This panel closes a dispenser's rear and carries its controls. Positions are (x, z) from centreline and counter, x positive to the left seen from behind.

The cabinet is 356 wide, from z = 20.9 to a cap at 278.8 whose rear lip laps over the panel. Side flanges have M4 nuts at x = ±166, z = 45, 145, 245. A pump comes out above z = 200, 280 wide; its cover takes M4 screws at x = ±149, z = 212, 256.

Snap-in rockers: 22.2 x 30.2 at (115, 135), 13 x 19.2 at (−130, 135). Fuse holders, 12 with 11 flats: (55, 135), (82, 135). Cord grip, 15.9 with 14.3 flats: (125, 50). M4 earth: (85, 45). M3 lugs: x = −84.5, 4.5 on z = 50; x = 29, 71, 94, 136 on z = 90. Board: standoffs at x = −85, 5, z = 105, 155; trimmers at (−80, 122), (−80, 138).

1,500 a year.

Everything mounts flat, so the panel has no bends: 1.21 mm 304, cut complete on the laser. That thickness also suits snap-in switches.

The pump's opening runs out through the top edge. A closed window would leave a thin strip under the cap that only takes height from the pump. The edge itself stops 0.3 mm below the cap, which leaves play for sliding the panel up behind the lip.

The cord grip and both fuse holders get holes with two flats, so they can't turn when a cord is twisted or a cap unscrewed. The six fixing holes are 5.3 mm for M4, because bends lie between the nuts in the two side flanges. The cover's holes are 5.4 mm for clinch nuts. Two 5 mm holes let a small screwdriver reach the trimmers.

CAD program (CadQuery, mm):

```python
"""Back panel."""

import cadquery as cq

BOTH = (-1, 1)
T = 1.21
T_STOUT = 1.9
CLEAR = {3: 3.4, 4: 4.5, 6: 6.6}  # clearance holes
LOOSE = {4: 5.3, 6: 8}  # clearance holes where bends or welds lie between the holes of a pattern
CLINCH = {4: (5.4, 7.9, 2), 6: (8.7, 11, 4)}  # shank, body, height
W = 356
H = 280
FOOT_H = 19
BASE = FOOT_H + T_STOUT  # top of the bottom cover
FLANGE_X = W / 2 - 12  # middle of the sides' flanges
BACK_SCREWS = [(s * FLANGE_X, z) for s in BOTH for z in (45, 145, 245)]
HATCH_W, HATCH_LOW = 280, 200  # open up to the cap: the pump comes out through it on its brackets
HATCH_Z = 234
HATCH_SCREWS = [(s * (HATCH_W / 2 + 9), HATCH_Z + k * 22) for s in BOTH for k in BOTH]
CORD = (125, 50)
CORD_HOLE = 15.9
CORD_FLATS = 14.3
EARTH = (85, 45)
POWER, POWER_CUT = (115, 135), (22.2, 30.2)
MODE, MODE_CUT = (-130, 135), (13, 19.2)
FUSES, FUSE_D, FUSE_FLATS = [(55, 135), (82, 135)], 12, 11  # pump, mains
SUPPLY = (-40, 50)
SUPPLY_PITCH = 89
LIVE = (50, 90)
NEUTRAL = (115, 90)
LEVER_PITCH = 42
SMALL_SCREWS = [(x + s * pitch / 2, z) for (x, z), pitch in ((SUPPLY, SUPPLY_PITCH), (LIVE, LEVER_PITCH), (NEUTRAL, LEVER_PITCH)) for s in BOTH]
BOARD = (-40, 130)
BOARD_W = 100
BOARD_H = 60
STANDOFF_D = 4.2
BOARD_HOLES = [(s * (BOARD_W / 2 - 5), k * (BOARD_H / 2 - 5)) for s in BOTH for k in BOTH]
TRIMMERS = [(40, k * 8) for k in BOTH]  # speed and time


def pierce(body, d, points):
    """Round holes through the panel."""
    return body.cut(cq.Workplane("XZ").pushPoints(points).circle(d / 2).extrude(T))


top = H - T - 0.3
panel = cq.Workplane("XZ").center(0, (BASE + top) / 2).rect(W, top - BASE).extrude(T)
hatch = cq.Workplane("XZ").center(0, H).rect(HATCH_W, 2 * (H - HATCH_LOW)).extrude(T).edges("|Y").fillet(6)
panel = panel.cut(hatch)
for at, cut in ((POWER, POWER_CUT), (MODE, MODE_CUT)):
    panel = panel.cut(cq.Workplane("XZ").center(*at).rect(*cut).extrude(T))
for at, d, flats in [(CORD, CORD_HOLE, CORD_FLATS), *[(at, FUSE_D + 0.2, FUSE_FLATS + 0.2) for at in FUSES]]:  # flats against turning
    slab = cq.Workplane("XZ").center(*at).rect(d + 1, flats).extrude(T)
    panel = panel.cut(cq.Workplane("XZ").center(*at).circle(d / 2).extrude(T).intersect(slab))
panel = pierce(panel, LOOSE[4], BACK_SCREWS)
panel = pierce(panel, CLINCH[4][0], HATCH_SCREWS)
panel = pierce(panel, CLEAR[4], [EARTH])
panel = pierce(panel, CLEAR[3], SMALL_SCREWS)
panel = pierce(panel, STANDOFF_D, [(BOARD[0] - x, BOARD[1] + y) for x, y in BOARD_HOLES])
panel = pierce(panel, 5, [(BOARD[0] - x, BOARD[1] + y) for x, y in TRIMMERS])  # for a small screwdriver

result = panel
```
